The outer arm of a robot is an open cast tub that twists too easily. This part closes it and carries the drives. Datum: elbow axis, centre line; the top lies flush with the rim.

- Recess in the rim, 6 deep: x 58 to 322, half width 76.9 narrowing to 67.0, corners R11.
- M4 threads below at (67, ±30), (100, ±68.8), (147, ±67.1), (196, ±65.2), (255, ±63), (312, ±60.9).
- Motor posts, M5, at x 88, 132, 231.5 and 275.5, y ±62. One motor's 11 mm shaft ends at deck level at x 106.
- Bearing holder: M5 at x 158.3 and 196.3, y ±40; its 47 mm boss hangs through at x 177.3. Two 6 mm pins at (187.3, ±62) take its tension screws.
- A 50 mm brake hangs through at x 249.5. Boss, brake and the motor shaft at x 106 move ±3 mm along x.
- A small socket on one M3 screw at (297.5, 52).
- A belt underneath, pulling up to 405 N, must be reachable near x 297, where one run lies at y -32.
- 600 a year.

A flat plate does both jobs: screwed down all round, it turns the tub into a box, and it gives the drives one level face. I cut it from 6 mm 6061 by laser, then drill, tap and ream it in a jig so that the posts and pins agree. Six millimetres gives the M5 threads more than one diameter of grip.

The outline stays 0.3 mm inside the recess. Twelve M4 screws follow the edge, two of them at the elbow end, because shear between plate and tub is what stops the twisting.

All windows but one are kept to what must pass. The boss gets a slot 51 mm wide and the brake one of 54 mm, each 6 mm longer than wide, which leaves 2 mm all round at both ends of the tension travel. The exception is the 44 mm slot for the motor shaft's end: it leaves 16.5 mm all round the 11 mm shaft, more than it needs. It should be narrowed to 15 mm, which still leaves 2 mm and makes the plate stiffer. A 24 mm slot beside the centre line lets a finger or gauge try the belt.

CAD program (CadQuery, mm):

```python
"""Arm deck. x = 0 is the elbow axis and y = 0 the centre line; z is the height over the robot's floor, so the deck lies from 480 to 486."""

import math
import cadquery as cq

CLEAR = {3: 3.4, 4: 4.5, 5: 5.5, 6: 6.6, 8: 9, 10: 11}


class Holes:
    """Like holes: (x, y) of each mouth and diameter."""

    def __init__(self, mouths, d, kind="drilled"):
        self.mouths = mouths
        self.d = d
        self.kind = kind  # all go through; also "tapped" and "reamed"


class Pulley:
    """For an S3M or S5M belt."""

    def __init__(self, teeth, pitch):
        self.teeth = teeth
        self.pitch = pitch


def pairs(places):
    """Each (x, y) on both sides of the middle plane."""
    return [(x, side * y) for x, y in places for side in (1, -1)]


def belt_span(small, large, length):
    """Centre distance at which a belt of this pitch length is taut."""
    free = length - small.pitch * (small.teeth + large.teeth) / 2
    step = small.pitch * (large.teeth - small.teeth) / math.pi
    return round((free + math.sqrt(free ** 2 - 2 * step ** 2)) / 4, 1)


OUTER_LENGTH = 375
J3_DRIVER, J3_DRIVEN, J3_BELT = Pulley(48, 3), Pulley(72, 3), 432
J4_DRIVER, IDLER_DRIVEN, J4_FIRST_BELT = Pulley(24, 3), J3_DRIVEN, 294
IDLER_DRIVER, J4_DRIVEN, J4_SECOND_BELT = Pulley(16, 5), Pulley(54, 5), 575
J3_MOTOR_X = OUTER_LENGTH - belt_span(J3_DRIVER, J3_DRIVEN, J3_BELT)
IDLER_X = OUTER_LENGTH - belt_span(IDLER_DRIVER, J4_DRIVEN, J4_SECOND_BELT)
J4_MOTOR_X = IDLER_X - belt_span(J4_DRIVER, IDLER_DRIVEN, J4_FIRST_BELT)
SLOT_TRAVEL = 6
CHASSIS_R = (82, 68)
CHASSIS_TOP = 486
ARM_DECK_X, ARM_DECK_T, ARM_DECK_CORNER, ARM_DECK_RIM, ARM_DECK_PLAY = (58, 322), 6, 11, 3, 0.3  # ahead of the elbow a screwed deck, sunk in the rim, closes the tub to a box
ARM_DECK_SEAT = CHASSIS_TOP - ARM_DECK_T
DECK_SCREW_X = (100, 147, 196, 255, 312)
DECK_SCREW_INSET = 9.5
BULKHEAD_SCREW = (67, 30)
DECK_WINDOWS = [(J4_MOTOR_X, 0, 44), (IDLER_X, 0, 51), (J3_MOTOR_X, 0, 54), (297, -35, 24)]  # x, y and width: under the J4 motor, for idler and brake, and to try the second belt's tension
POST_Y = 62
PLATE_POST_X = (-18, 26)
HOLDER_SCREWS_AT, JACK_PIN, JACK_PIN_X = (19, 40), (6, 20), 10  # from the idler


def chassis_half(x):
    lean = (CHASSIS_R[0] - CHASSIS_R[1]) / OUTER_LENGTH
    return (CHASSIS_R[0] - lean * x) / math.sqrt(1 - lean ** 2)


DECK_SCREWS = [(x, round(chassis_half(x) - DECK_SCREW_INSET, 1)) for x in DECK_SCREW_X]
ARM_DECK_HOLES = Holes(pairs([BULKHEAD_SCREW, *DECK_SCREWS]), CLEAR[4])
POST_TAPS = Holes(pairs([(m + x, POST_Y) for m in (J3_MOTOR_X, J4_MOTOR_X) for x in PLATE_POST_X]), 5, "tapped")
HOLDER_PLACES = [(IDLER_X + s * HOLDER_SCREWS_AT[0], HOLDER_SCREWS_AT[1]) for s in (-1, 1)]
HOLDER_TAPS = Holes(pairs(HOLDER_PLACES), 5, "tapped")
JACK_PIN_HOLES = Holes(pairs([(IDLER_X + JACK_PIN_X, POST_Y)]), JACK_PIN[0], "reamed")
BRAKE_SOCKET_AT = (48, 42)
BRAKE_SOCKET_EAR = 10
BRAKE_SOCKET_TAP = Holes([(J3_MOTOR_X + BRAKE_SOCKET_AT[0], BRAKE_SOCKET_AT[1] + BRAKE_SOCKET_EAR)], 3, "tapped")


def arm_deck_plan(play=0):
    """Corners of the recess in the chassis' rim, or with play of the deck."""
    side = [(x, chassis_half(x) - ARM_DECK_RIM - play) for x in (ARM_DECK_X[0] + play, ARM_DECK_X[1] - play)]
    return [(x, -y) for x, y in side] + side[::-1]


part = (
    cq.Workplane("XY", origin=(0, 0, ARM_DECK_SEAT))
    .polyline(arm_deck_plan(ARM_DECK_PLAY))
    .close()
    .extrude(ARM_DECK_T)
    .edges("|Z")
    .fillet(ARM_DECK_CORNER - ARM_DECK_PLAY)
    .faces(">Z")
    .workplane(origin=(0, 0, CHASSIS_TOP))
)

for x, y, width in DECK_WINDOWS:
    part = part.pushPoints([(x, y)]).slot2D(SLOT_TRAVEL + width, width).cutThruAll()

for holes in (ARM_DECK_HOLES, POST_TAPS, HOLDER_TAPS, JACK_PIN_HOLES, BRAKE_SOCKET_TAP):
    part = part.pushPoints(holes.mouths).hole(holes.d)

result = part
```
